A mower's deck hangs on a parallelogram. We need its upper link, which keeps the cutting discs level and tells the controller how high they run.

The datum is the fixed pin, with the link lying level. The deck's pin is 140 mm ahead. Both pins are 6 mm steel and stand in pairs of lugs with 40.8 mm between them. The link swings from 23.6° below level to 9.9° above. The chassis' underside lies 25 mm over the fixed pin and ends 90 mm ahead of it; beyond that the link has free room to rise. 70 mm ahead of the pin the link passes a gap 40 mm wide.

It carries a round magnet, 15 x 5 mm, centred 30 mm ahead with its upper face 14 mm up, for a sensor above the chassis. The force runs along the link: up to about 95 N, or 480 N when the deck drops back. Wet clippings fall on it. Yearly need: 5,000.

Strength hardly matters here: 480 N on a 6 mm pin over 40 mm is about 2 MPa. What counts is that the deck doesn't twist or rattle, so the knuckles fill the lugs' width but for 0.8 mm. Their ends are chamfered to find the way in.

Between them the link is a frame 34 mm wide and 14 deep, which leaves 3 mm on each side in the chassis' gap. It has a rim of 3 mm, a web of 2.6 mm in the middle and a zigzag rib on both faces. Thin, even walls cool quickly and stay straight, and the zigzag stiffens the frame against twist. Moulded in PA6-GF30 and parted through the web, it needs slides only for the pin bores.

The magnet sits in a cup moulded on top, 5 mm deep, and is glued. At the highest swing the cup's edge still clears the chassis by about 4 mm. The frame comes closer: where the chassis' underside ends, 90 mm ahead, the link's upper face is 22.7 mm up, which leaves about 2 mm.

The model, in CadQuery:

```python
"""Upper link."""

import math
import cadquery as cq

WALL = 3.0
ROOT = 1
BIG_MAGNET = (15, 5)
LINK = 140
LINK_DEPTH = 14
LINK_WEB = 2.6
LINK_PIN = 6
KNUCKLE_W = 40
HEIGHT_MAGNET = (30, 14)


def tan(degrees):
    return math.tan(math.radians(degrees))


def peg(x, y, d, z0, z1, draft):
    """An upright round of diameter d at z0; with draft it narrows toward z1."""
    height = abs(z1 - z0)
    return cq.Workplane(
        obj=cq.Solid.makeCone(
            d / 2,
            d / 2 - height * tan(draft),
            height,
            cq.Vector(x, y, z0),
            cq.Vector(0, 0, math.copysign(1, z1 - z0)),
        )
    )


def floored(room, radius=ROOT):
    """A pocket with the edges of its floor rounded."""
    return room.faces("<Z").edges().fillet(radius)


def pocket(sketch):
    """A pocket from the web upward, widening toward its mouth."""
    return floored(
        cq.Workplane("XY", origin=(0, 0, LINK_WEB / 2))
        .placeSketch(sketch)
        .extrude(LINK_DEPTH / 2, taper=-1)
    )


def trellis(zigzag):
    """The pockets that a zigzag rib leaves inside a link's rim, with round corners."""
    radius = 1.2
    left, side = 5 + WALL, 17 - WALL
    (x0, reach), (x1, _) = zigzag[:2]
    slope = (x1 - x0) / (2 * reach)
    rib = math.hypot(1, slope)  # half the rib's width of 2, measured along x

    # the end pockets
    points = [
        (left, -side),
        (x0 + slope * (reach + side) - rib, -side),
        (x0 + slope * (reach - side) - rib, side),
        (left, side),
    ]
    end = pocket(
        cq.Sketch()
        .polygon(points + points[:1])
        .vertices("not <X")
        .fillet(radius)
        .reset()
        .vertices("<X")
        .fillet(radius + 0.25)
        .reset()
    )
    pockets = [end, end.mirror("YZ", (LINK / 2, 0, 0))]

    # the triangles between them
    base = slope * (reach + side) - rib
    tip = reach - rib / slope
    for x, y in zigzag[1:-1]:
        up = math.copysign(1, y)
        points = [(x - up * base, -up * side), (x + up * base, -up * side), (x, up * tip)]
        pockets.append(
            pocket(cq.Sketch().polygon(points + points[:1]).vertices().fillet(radius).reset())
        )
    return pockets


def pinned_knuckle(x):
    """Its ends are chamfered, to find their way between the lugs."""
    r, half = LINK_PIN / 2 + 0.1, KNUCKLE_W / 2
    return (
        cq.Workplane("XY")
        .polyline(
            [
                (r + 0.4, -half),
                (5.5, -half),
                (6.7, 1.2 - half),
                (6.7, half - 1.2),
                (5.5, half),
                (r + 0.4, half),
                (r, half - 0.7),
                (r, 0.7 - half),
            ]
        )
        .close()
        .revolve(360, (0, 0, 0), (0, 1, 0))
        .translate((x, 0, 0))
    )


zigzag = [(16 + (LINK - 32) * k / 6, 16 * (-1) ** k) for k in range(7)]
rim = cq.Sketch().rect(LINK - 10, 34).vertices().fillet(4).reset()

# A rim with a web in its middle, and the same pockets on both sides.
link = (
    cq.Workplane("XY", origin=(LINK / 2, 0, 0))
    .placeSketch(rim)
    .extrude(LINK_DEPTH / 2, taper=1.2)
)
for room in trellis(zigzag):
    link = link.cut(room)
link = link.mirror("XY", (0, 0, 0), union=True)

for x in (0, LINK):
    link = link.union(pinned_knuckle(x))

(x, top), (magnet, seat) = HEIGHT_MAGNET, BIG_MAGNET
link = (
    link.union(peg(x, 0, magnet + 4.2, 1, top, 0.6))
    .cut(peg(x, 0, magnet + 0.2, top, top - seat, 0.55))
    .cut(floored(peg(x, 0, magnet - 1.4, top, LINK_WEB / 2, 1)))
)

result = link
```
